- The last link but one of a robot arm: it tilts in the forearm's fork and carries the motor and reducer that turn the tool.
- Datum: where tilt axis (y) and tool axis (x, forward) cross.
- Fork faces at y −33.5 and 39.5.
- Tilt reducer's hub at y −30: 46 mm across, eight M5 threads on a 27 mm circle, slot for a 3 mm dowel 20 mm behind the axis. Peak 23 N m. The reducer's fixed housing, 62 mm across, ends at y −33.
- Far side: a bearing 47 mm outside and 7 mm wide, with 2.5 mm of washers, entering from y 38. Under it lies a cable drum's foot, 40.6 × 2.5 mm, with three lugs.
- Tool drive on a face at x 30: eight M3 screws on 56 mm, two 3 mm dowels at z ±28. Its motor is 40 mm square, with corners rounded to a 54 mm circle, and reaches back to x −57.
- Flat plugs on the motor reach y 24.3 and are 11 mm wide.
- Rear cap on a face at x −32: four M3 screws at y −12 and 18, z ±27.5.
- A service gauge finds the zero of both axes with a 3 mm pin, 5 mm deep in the top at x 15, y 0.
- This piece is earthed through the motor's flange. 500 a year.

The motor needs a straight room from front to back, and both sides need true bores on one axis. A block milled from 6061-T6 bar gives both in four set-ups, without a pattern or mould.

The block is 70 × 64 mm and 62 mm long, 1.5 mm clear of the fork on each side and 1 mm clear of the tilt reducer's housing. A 43 mm square room runs through it, 1.5 mm off the motor's sides and 0.6 mm off its rounded corners, with a channel out to y 27 for the plugs and cables. A cap closes the rear.

On the drive side the hub sits in a 2 mm deep seat, against an 8.5 mm wall. Eight M5 screws go in from the room. Their counterbores leave 3.5 mm under the heads, and friction carries 8 × 6 kN × 0.15 × 13.5 mm = 97 N m against 23.

The far seat is 9.5 mm deep for bearing and washers, with notches under it for the drum's lugs. A clear conversion coat protects the metal and still conducts.

CAD program (CadQuery, mm):

```python
"""Wrist housing. J5 is the tilt axis, J6 the tool axis."""

import math
import cadquery as cq

LEAD_IN = 0.5
DOWEL_GRIP = 0.02
PITCH = 0.5  # M3
GAUGE_PIN = (3, 5)  # the service gauge enters a reamed hole in each link of an axis only at that axis' zero
NOSE_D = 64
WRIST_REAR = -32
WRIST_FRONT = 30
WRIST_FAR = 38
WRIST_CORNER = 10
WRIST_POCKET = 43
J5_FACE = 30
LEAD_CHANNEL = (7.5, 27)
DRUM_FOOT = (40.6, 2.5)
DRUM_LUG_D = 6
DRUM_LUGS = (90, 225, 315)
J5_SHIM, PRINT_PLAY = (37, 47, 0.5), 0.2  # DIN 988
J5_HUB_D, J5_HUB_PCD = 46, 27
J5_DOWEL_R, J5_DOWEL_DEPTH = 20, 5
J6_PCD, J6_COUNT = 56, 8
J5_BEARING = (35, 47, 7)  # bearing 6807, which passes the cheek on its stub
WAVE_WASHER_T = 2
WRIST_MID = (WRIST_FAR - NOSE_D / 2) / 2
WRIST_LENGTH = WRIST_FRONT - WRIST_REAR
TAIL_SCREWS = (15, 27.5)


def polar(r, angle):
    return r * math.cos(math.radians(angle)), r * math.sin(math.radians(angle))


def oblong(y, width, height, r):
    """A bar with rounded corners along the whole housing."""
    return (
        cq.Workplane("YZ", origin=(WRIST_REAR, y, 0))
        .rect(width, height)
        .extrude(WRIST_LENGTH)
        .edges("|X")
        .fillet(r)
    )


def revolved(mouths, points):
    """Solids of revolution from points (r, height), one at each mouth."""
    tool = cq.Workplane("XZ").polyline(points).close().revolve(360, (0, 0, 0), (0, 1, 0)).val()
    return mouths.eachpoint(lambda loc: tool.moved(loc), True)


def point(drill_d):
    """The length of a drill's point."""
    return drill_d / 2 / math.tan(math.radians(59))


def blind_holes(mouths, d, depth, drill_d, drill_depth):
    """Tapped or reamed holes, drilled deeper than the tap or reamer goes."""
    return revolved(mouths, [
        (0, 0), (d / 2, 0), (d / 2, -depth), (drill_d / 2, -depth),
        (drill_d / 2, -drill_depth), (0, -drill_depth - point(drill_d)),
    ])


def tapped(mouths, depth):
    return blind_holes(mouths, 3, depth, 3 - PITCH, depth + 3 * PITCH)


def reamed(mouths, depth):
    return blind_holes(mouths, 3 - DOWEL_GRIP, depth, 2.8, depth + 1)


def seat(mouth, d, depth):
    """A bored seat with a lead-in."""
    r = d / 2
    return revolved(mouth, [(0, 0), (r + LEAD_IN, 0), (r, -LEAD_IN), (r, -depth), (0, -depth)])


# Body, room and lead channel
wrist = oblong(WRIST_MID, WRIST_FAR + NOSE_D / 2, NOSE_D, WRIST_CORNER)
wrist = wrist.cut(oblong(0, WRIST_POCKET, WRIST_POCKET, 6.5))
wrist = wrist.cut(oblong(LEAD_CHANNEL[1] - 8, 16, 2 * LEAD_CHANNEL[0], 5))

# Cable way, bearing seat and drum notches
wrist_cable_way = (
    cq.Workplane("ZX", origin=(0, WRIST_POCKET / 2 - 3, 0))
    .circle((J5_BEARING[1] - 6) / 2)
    .extrude(WRIST_FAR - WRIST_POCKET / 2 + 3)
)
wrist = wrist.cut(wrist_cable_way)

BEARING_DEPTH = J5_BEARING[2] + WAVE_WASHER_T + J5_SHIM[2]
wrist_bearing_seat = seat(
    cq.Workplane("ZX", origin=(0, WRIST_FAR, 0)).pushPoints([(0, 0)]), J5_BEARING[1], BEARING_DEPTH
)
wrist = wrist.cut(wrist_bearing_seat)

DRUM_Y = WRIST_FAR - BEARING_DEPTH - DRUM_FOOT[1]
drum_plane = cq.Plane(origin=(0, DRUM_Y, 0), xDir=(-1, 0, 0), normal=(0, 1, 0))
notch_d = DRUM_LUG_D + 2 * PRINT_PLAY
for angle in DRUM_LUGS:
    notch = (
        cq.Workplane(drum_plane)
        .pushPoints([polar(DRUM_FOOT[0] / 2 - 2.1, angle)])
        .slot2D(3.8 + notch_d, notch_d, angle)
        .extrude(DRUM_FOOT[1])
    )
    wrist = wrist.cut(notch)

# Hub seat, its screws and its dowel
wrist_hub_seat = seat(
    cq.Workplane("XZ", origin=(0, -NOSE_D / 2, 0)).pushPoints([(0, 0)]), J5_HUB_D, NOSE_D / 2 - J5_FACE
)
hub_depth = J5_FACE - WRIST_POCKET / 2 + 0.5 + 0.6
wrist_hub_holes = revolved(
    cq.Workplane("ZX", origin=(0, -(WRIST_POCKET / 2 - 0.5), 0)).polarArray(J5_HUB_PCD / 2, 22.5, 360, 8),
    [(0, 0), (4.5, 0), (4.5, -5.5), (2.75, -5.5), (2.75, -hub_depth), (0, -hub_depth - point(5.5))],
)
j5_dowel_hole = reamed(
    cq.Workplane("XZ", origin=(0, -J5_FACE, 0)).pushPoints([(-J5_DOWEL_R, 0)]), J5_DOWEL_DEPTH
)
wrist = wrist.cut(wrist_hub_seat).cut(wrist_hub_holes).cut(j5_dowel_hole)

# Front and rear faces
front = cq.Workplane("YZ", origin=(WRIST_FRONT, 0, 0))
wrist_front_holes = tapped(front.polarArray(J6_PCD / 2, 180 / J6_COUNT, 360, J6_COUNT), 7.2)
wrist_dowel_holes = reamed(front.pushPoints([(0, -J6_PCD / 2), (0, J6_PCD / 2)]), 5.5)
rear_plane = cq.Plane(origin=(WRIST_REAR, WRIST_MID, 0), xDir=(0, -1, 0), normal=(-1, 0, 0))
wrist_rear_holes = tapped(
    cq.Workplane(rear_plane).rarray(2 * TAIL_SCREWS[0], 2 * TAIL_SCREWS[1], 2, 2), 6.5
)
wrist = wrist.cut(wrist_front_holes).cut(wrist_dowel_holes).cut(wrist_rear_holes)

# Reamed by hand in a jig, it has its full size down to the drill's point.
gauge_r, gauge_depth = GAUGE_PIN[0] / 2, GAUGE_PIN[1] + 0.6
wrist_gauge_hole = revolved(
    cq.Workplane("XY", origin=(WRIST_FRONT / 2, 0, NOSE_D / 2)).pushPoints([(0, 0)]),
    [(0, 0), (gauge_r, 0), (gauge_r, -gauge_depth), (0, -gauge_depth - point(2.8))],
)  # for J5, and with the flange's pin hole for J6
wrist = wrist.cut(wrist_gauge_hole)

result = wrist
```
